Inside a small robot car's gearbox, this gear takes a 4:1 reduction and drives the next stage. It has no axle of its own: it spins on the slower output shaft. z is counted from the mounting face.

- Shaft: acetal, 4.8 mm at z 14.9, tapering 0.55 degrees a side toward z 0; 187 rpm against this gear's 750.
- It rests on a fixed boss, 6.7 mm across, top at z 5. The output wheel's underside is at z 14.9.
- Driven by a 9-tooth nylon pinion, z 6.4 to 12.8, 11.25 mm away.
- Drives a 30-tooth nylon wheel on that same axis, z 12.9 to 14.5, 20 N mm at stall.
- Module 0.5, 20 degrees.
- Face teeth round the neighbouring axis reach z 7.4 and must be cleared. So must their disc, 15.6 mm across, at z 5.05 to 6.4.
- 8,000 a year, greased.

The mating gears are nylon, so acetal is the partner. The shaft is acetal as well, a poorer pair, so the bore relies on grease and on a relative speed of only about 560 rpm.

A 4:1 step from 9 teeth needs 36. That wheel sits at z 8 to 10.4, 0.6 mm above the neighbouring face teeth and well under the next wheel. A 6.4 mm hub carries it down to z 5.1, just clear of the boss. It passes the rim of the face teeth's disc with only 0.28 mm, most of which the bearings' play can take up, so it can't be made thicker. The 15-tooth pinion runs up to z 14.8, so the 1.6 mm face of its mate is fully covered.

The bore follows the shaft's taper with 0.15 mm of play. One tapered core pin forms it and draws out cleanly.

The weak point is wall thickness. Between bore and tooth root the pinion has about 0.75 mm, and the hub about 0.8 mm. Plastic fed through that hub must fill the thicker wheel, so first mouldings should be cut open to look for voids.

CAD program (build123d, mm):

```python
"""Second gear."""

import functools
from math import acos, cos, pi, radians, sin, tan
from build123d import *

DRAFT, PIN_DRAFT = 1, 0.55  # degrees, on moulded walls, and in bores and on journals
BOX_T = 18.8
BOX_WALL = 1.3
SEAT_Z = 5
JOURNAL_PLAY = 0.15
END_PLAY = 0.1
MODULE, PRESSURE, BACKLASH = 0.5, radians(20), 0.06
MOTOR_TEETH = 9
SMALL = {"crown": 9, "second": 15, "third": 15}
LARGE = {"second": 36, "third": 30, "output": 30}
SHIFT = {9: 0.5, 36: -0.5, 15: 0.35, 30: -0.35}
ADDENDUM, DEDENDUM = 1.25, {9: 1.4, 36: 1.4, 15: 1.4, 30: 1.2}  # modules; long teeth stay in mesh when the bores' play is taken up
ROOT_FILLET = 0.4 * MODULE  # on all but the lightly loaded 9-tooth pinions
ADDENDUM_MOST = 1.3  # keeps a land on the tips of the pinions
GEAR_TOP = BOX_T - BOX_WALL - 0.15  # top of the output wheel, 0.15 under the gearbox's far wall
SECOND_Z = (SEAT_Z + END_PLAY, 8, 10.4, 14.8)  # hub, wheel, pinion, end
OUTPUT_Z = (0.5, SECOND_Z[-1] + END_PLAY, GEAR_TOP, 23.5, 31.3)  # journal, wheel, collar, flats, end
SECOND_HUB = 6.4
JOURNAL_D = 4.8


def polar(r, angle):
    return r * cos(angle), r * sin(angle)


def post(d, at, z0, z1, draft=0):
    """A round post from z0 to z1, d across at z0."""
    with BuildPart(mode=Mode.PRIVATE) as round_post:
        with BuildSketch(Plane.XY.offset(z0)):
            with Locations(*at):
                Circle(d / 2)
        extrude(amount=z1 - z0, taper=draft)
    return round_post.part


def gear_radii(teeth):
    """Root, base and tip radius."""
    pitch = MODULE * teeth / 2
    return pitch - (DEDENDUM[teeth] - SHIFT[teeth]) * MODULE, pitch * cos(PRESSURE), pitch + min(ADDENDUM + SHIFT[teeth], ADDENDUM_MOST) * MODULE


def half_tooth(teeth, r):
    """Half the angle that an involute tooth covers at the radius r."""
    at_r = acos(min(gear_radii(teeth)[1] / r, 1))
    thickness = MODULE * (pi / 2 + 2 * SHIFT[teeth] * tan(PRESSURE)) - BACKLASH
    return thickness / (MODULE * teeth) + tan(PRESSURE) - PRESSURE - tan(at_r) + at_r


def gear(teeth, z0, z1):
    """A spur gear with a tooth on +x."""
    root, base, tip = gear_radii(teeth)
    flank = [(r, half_tooth(teeth, r)) for r in (base, (base + tip) / 2, tip)]
    foot, pitch = flank[0][1], 2 * pi / teeth
    with BuildLine(mode=Mode.PRIVATE) as tooth:
        for way in (-1, 1):
            ThreePointArc(*[polar(r, way * half) for r, half in flank])
        Line(polar(tip, -flank[-1][1]), polar(tip, flank[-1][1]))
        gap = polar(base, foot), polar(root, foot), polar(root, pitch - foot), polar(base, pitch - foot)
        if teeth > MOTOR_TEETH:
            FilletPolyline(*gap, radius=ROOT_FILLET)
        else:
            Polyline(*gap)
    with BuildPart(mode=Mode.PRIVATE) as wheel:
        extrude(Face(Wire([Location((0, 0, z0), 360 * k / teeth) * edge for k in range(teeth) for edge in tooth.edges()])), amount=z1 - z0, dir=(0, 0, 1))
    return wheel.part


@functools.cache
def make_second_gear():
    with BuildPart() as second:
        add(post(SECOND_HUB, [(0, 0)], SECOND_Z[1], SECOND_Z[0], DRAFT))
        add(gear(LARGE["second"], *SECOND_Z[1:3]))
        add(gear(SMALL["second"], *SECOND_Z[2:]))
        add(post(JOURNAL_D + JOURNAL_PLAY, [(0, 0)], OUTPUT_Z[1], SECOND_Z[0], PIN_DRAFT), mode=Mode.SUBTRACT)
    return second.part


result = make_second_gear()
```
